A welded track beam is a box with cheeks 274 mm apart inside. A leg plate is welded to the outside of one cheek, and at worst it brings 38 kN, acting at the beam's centreline 145 mm from the leg's joint. Design the piece inside the box that keeps the cheek from bending there.

Heights count from the top of two bars along the foot of the cheeks, whose inner edges lie 85 mm from the centreline; the top plate's underside is at 301 mm. A roller 160 mm wide turns between the bars and reaches 3 mm above their top face. Mud gets in. 180 a year.

The leg's moment is 38 kN × 145 mm = 5.5 kN m. Over the 301 mm height it becomes a pair of 18 kN forces, which must cross the box to the far cheek. A plate that fills the section does this, welded to both cheeks, the top plate and the bars.

I choose 8 mm S355. A 190 mm hole takes out 1.8 kg and leaves 40 mm of plate above it, 46 mm below and 42 mm at each side. The narrowest strip sees 18,000 / (40 × 8) = 56 MPa in direct pull. The strips also bend: the load comes up through both bars, so half of it, 19 kN, crosses the plate as shear, about 9.5 kN in each strip. The worst place is some 45 mm to the side of the hole's centre, where the upper strip is 52 mm deep: 9,500 × 45 / (8 × 52² / 6) = 119 MPa. Together that is at most 175 MPa, half of the steel's 355 MPa yield strength.

Between the bars the lower edge is cut back by 25 mm, so the roller and the mud on it pass underneath. The feet start 10 mm outside the bars' inner edges and slope up to that cut.

The outline is laser-cut in one go and needs no machining; the part is painted with the frame.

The model, in FreeCAD:

```python
"""Stiffener."""

import math
import FreeCAD as App
import Part
from FreeCAD import Vector

PITCH = 135
SHOE_PLATE = 8
GROUSER = 18
LINK_TOP, LINK_RAIL = 33, 42  # from the pin to the shoe, and to the rail
SHOE_FACE = LINK_TOP + SHOE_PLATE
SPROCKET_TEETH = 27  # a bush lies in every second gap
LINK_TURN = 720 / SPROCKET_TEETH
WHEEL_R = PITCH / 2 / math.sin(math.radians(LINK_TURN / 2))  # of the pins, on sprocket and idler
GROUND_PINS = SHOE_FACE + GROUSER
AXLE_Z = GROUND_PINS + WHEEL_R
ROLLER_D = 120
ROLLER_Z = GROUND_PINS + LINK_RAIL + ROLLER_D / 2 + 0.1
COLLAR_FOOT = 50
BEAM_HALF = 145
BEAM_TOP = 540
SIDE_T = 8
TOP_T = 8
STRIP_W, STRIP_T = 60, 20
BEAM_FOOT = ROLLER_Z + COLLAR_FOOT
SIDE_FOOT, SIDE_TOP, BEAM_INSIDE = BEAM_FOOT + STRIP_T, BEAM_TOP - TOP_T, BEAM_HALF - SIDE_T
ROLLER_NOTCH = 25


def beam_inside():
    """The plate's outline, with y up. Its origin is on the beam's centreline, 120.6 mm above the top of the bars. It stands on the bars, and is cut back between them over the roller."""
    gap = BEAM_HALF - STRIP_W
    half = [(gap, SIDE_FOOT + ROLLER_NOTCH), (gap + 10, SIDE_FOOT), (BEAM_INSIDE, SIDE_FOOT), (BEAM_INSIDE, SIDE_TOP)]
    return [(hand * x, z - AXLE_Z) for hand in (1, -1) for x, z in half[::hand]]


points = beam_inside()
thickness = SIDE_T
rounds = [((0, 45), 190)]

corners = [Vector(x, y, 0) for x, y in points]
outline = Part.makePolygon(corners + corners[:1])
piece = Part.Face(outline).extrude(Vector(0, 0, thickness))
for at, d in rounds:
    piece = piece.cut(Part.makeCylinder(d / 2, thickness, Vector(*at, 0)))

result = piece
Part.show(result)
```
